The deck is the top plate of a low machinery skate. It ties the frame's walls together and carries a turntable. Datum: the turntable axis, with z = 0 at the wall tops and y lengthwise.
- Walls below: two lengthwise, 20 mm thick, inner faces at x = ±110; two end walls with outer faces at y = ±228; two 10 mm ribs from y = ±62 to ±72.
- A thrust washer, 140 × 180 mm, sits with its lower face at z = 9.5 and brings down 117.7 kN.
- A dirt ring, 181 × 280 mm, has its lower face at z = 10.5. Both seats must be flat in the finished frame.
- A boss of 84 mm comes up through the middle to z = 9.
- Removable covers begin at x = ±181.
- The turntable disc is 320 mm across, its rim at z = 18.5.
- The assembly fixture holds the deck by two M8 screws at y = ±147.5.
- 300 a year.

The load comes down on a ring of 80 mm mean radius, which crosses both ribs, so the plate only bridges short gaps to ribs and walls. That lets 12 mm S355 do the work, laser-cut and welded to the walls.

At 360 × 452 mm it stops 1 mm short of each cover and 2 mm inside each end wall's outer face. Welding pulls the plate, so both seats are faced afterwards: 281.5 mm across and 1.5 deep for the dirt ring, 180.6 mm and 2.5 deep for the washer. That leaves 9.5 mm of steel under the washer.

The boss passes a hole of 84.4 mm. The two 9 mm fixture holes lie outside the ring's seat but still under the disc, which hides them. The top outer edge has a 2 mm chamfer and the corners a 5 mm radius, since hands and slings meet them.

The part in CadQuery (millimetres):

```python
"""Deck. Spans the two ribs and the lengthwise walls; 12 t on the thrust bearing put 140 MPa in it."""

import cadquery as cq

PLATE = 12
WALL_Z, WALL_H = 13.5, 148
WALL_TOP = WALL_Z + WALL_H
DECK_W, DECK_L, DECK_R, DECK_EDGE = 360, 452, 5, 2
DECK_TOP = WALL_TOP + PLATE
JIG_HOLE, JIG_SPAN = 9, 295  # the deck is screwed down here for welding and facing
TABLE_T = 20
LOAD_Z = 200
TABLE_Z = LOAD_Z - TABLE_T
THRUST_D = 180
THRUST_CAGE = 5
THRUST_WASHER = 1
TABLE_PAD = 2  # under the disc, on the thrust bearing
PAD_Z = TABLE_Z - TABLE_PAD
THRUST_Z = PAD_Z - THRUST_CAGE - 2 * THRUST_WASHER
RING_SEAT = (281.5, 1.5)
BOSS_D = 84

deck = (
    cq.Workplane("XY")
    .box(DECK_W, DECK_L, PLATE, centered=(True, True, False))
    .edges("|Z")
    .fillet(DECK_R)
    .faces(">Z")
    .edges()
    .chamfer(DECK_EDGE)
    .faces(">Z")
    .workplane(origin=(0, 0, PLATE))
    .hole(BOSS_D + 0.4)
    .faces(">Z")
    .workplane(origin=(0, 0, PLATE))
    .pushPoints([(0, -JIG_SPAN / 2), (0, JIG_SPAN / 2)])
    .hole(JIG_HOLE)
)

# seats of dirt ring and thrust washer, deep enough to clean up after welding
deck = (
    deck.faces(">Z")
    .workplane(origin=(0, 0, PLATE))
    .hole(RING_SEAT[0], RING_SEAT[1])
    .faces(">Z")
    .workplane(origin=(0, 0, PLATE))
    .hole(THRUST_D + 0.6, DECK_TOP - THRUST_Z)
)

result = deck
```
